Each gripper has two sliding jaws, and each jaw needs an extension that carries a hardened pad out to the rim of a sawn steel slug; 1,200 a year. Use the jaw's end face as height zero and the tool's axis, with the jaws shut, as the other datum: the face is 24 mm wide, reaches from 1 to 52 mm off the axis and has M5 threads at 15 and 31 mm. The pad's flat back, with two M4 threads 10 mm apart across the jaw's travel, stands at 57 mm, centred 103 mm up and 16 mm high. The slug's side comes to 39 mm from the axis, coolant runs over everything, and a pad pushes outward with about 180 N, or 400 N if nothing rubs.

A light, stiff bracket with an L shape is wanted, so it is milled from 20 mm 6061-T6 plate in one profile, drilled and anodised against coolant.

The foot is a bar 15 mm thick on the jaw's face, held by two M5 screws. The upright stands at its outer end, behind the slug. It is 8 mm thick at the pad and widens to 21 mm near the foot, always toward the slug, and still stays 5 mm clear of it.

The taper follows the bending moment. At 400 N the stress stays below 30 MPa all the way up, and the upright's own bending moves the tip by about 0.2 mm. At the foot, 400 N × 103 mm = 41 N m puts some 0.8 kN on the inner screw, well within an M5.

Two 4.5 mm holes through the tip take the pad's screws from outside, so a worn pad is changed without removing the finger. Inner corners are rounded to 6 and 10 mm.

The model, in CadQuery:

```python
"""Finger. z runs along the tool from its flange: the jaw's end face, height zero in the brief, is at z = 102. x runs outward from the tool's axis, with the jaws shut."""

import math
import cadquery as cq

M4_CLEAR, M5_CLEAR = 4.5, 5.5  # clearance holes


def polar(r, angle, centre=(0, 0)):
    return centre[0] + r * math.cos(math.radians(angle)), centre[1] + r * math.sin(math.radians(angle))


JAW_TOP = 102
FINGER_T, FINGER_BAR, FINGER_X, FINGER_END, FINGER_TIP = 20, 15, (9, 65), 214, 8
FINGER_SCREWS = (15, 31)
PAD_H = 16
PAD_MIDDLE = 205
PAD_BACK = FINGER_X[1] - FINGER_TIP
BAR_END = JAW_TOP + FINGER_BAR

# The sloping back runs tangent to two hollow bends
UPPER_R, LOWER_R = 10, 6
UPPER = (PAD_BACK - UPPER_R, PAD_MIDDLE - PAD_H / 2 - 3)
LOWER = (FINGER_X[1] - 27, BAR_END + LOWER_R)
LEAN = math.degrees(
    math.atan2(UPPER[0] - LOWER[0], UPPER[1] - LOWER[1])
    + math.asin((UPPER_R - LOWER_R) / math.dist(UPPER, LOWER))
)

result = (
    cq.Workplane("XZ")
    .moveTo(FINGER_X[0], JAW_TOP)
    .lineTo(FINGER_X[1], JAW_TOP)
    .lineTo(FINGER_X[1], FINGER_END)
    .lineTo(PAD_BACK, FINGER_END)
    .lineTo(PAD_BACK, UPPER[1])
    .threePointArc(polar(UPPER_R, -LEAN / 2, UPPER), polar(UPPER_R, -LEAN, UPPER))
    .lineTo(*polar(LOWER_R, -LEAN, LOWER))
    .threePointArc(polar(LOWER_R, -(LEAN + 90) / 2, LOWER), (LOWER[0], BAR_END))
    .lineTo(FINGER_X[0], BAR_END)
    .close()
    .extrude(FINGER_T / 2, both=True)
    .edges("|Y and (<X or >X or >Z)")
    .fillet(1)
)

# Screws into the jaw
result = (
    result.copyWorkplane(cq.Workplane("XY", origin=(0, 0, BAR_END)))
    .pushPoints([(x, 0) for x in FINGER_SCREWS])
    .hole(M5_CLEAR, FINGER_BAR)
)

# Screws into the pad
result = (
    result.copyWorkplane(cq.Workplane("YZ", origin=(FINGER_X[1], 0, 0)))
    .pushPoints([(-5, PAD_MIDDLE), (5, PAD_MIDDLE)])
    .hole(M4_CLEAR, FINGER_TIP)
)
```
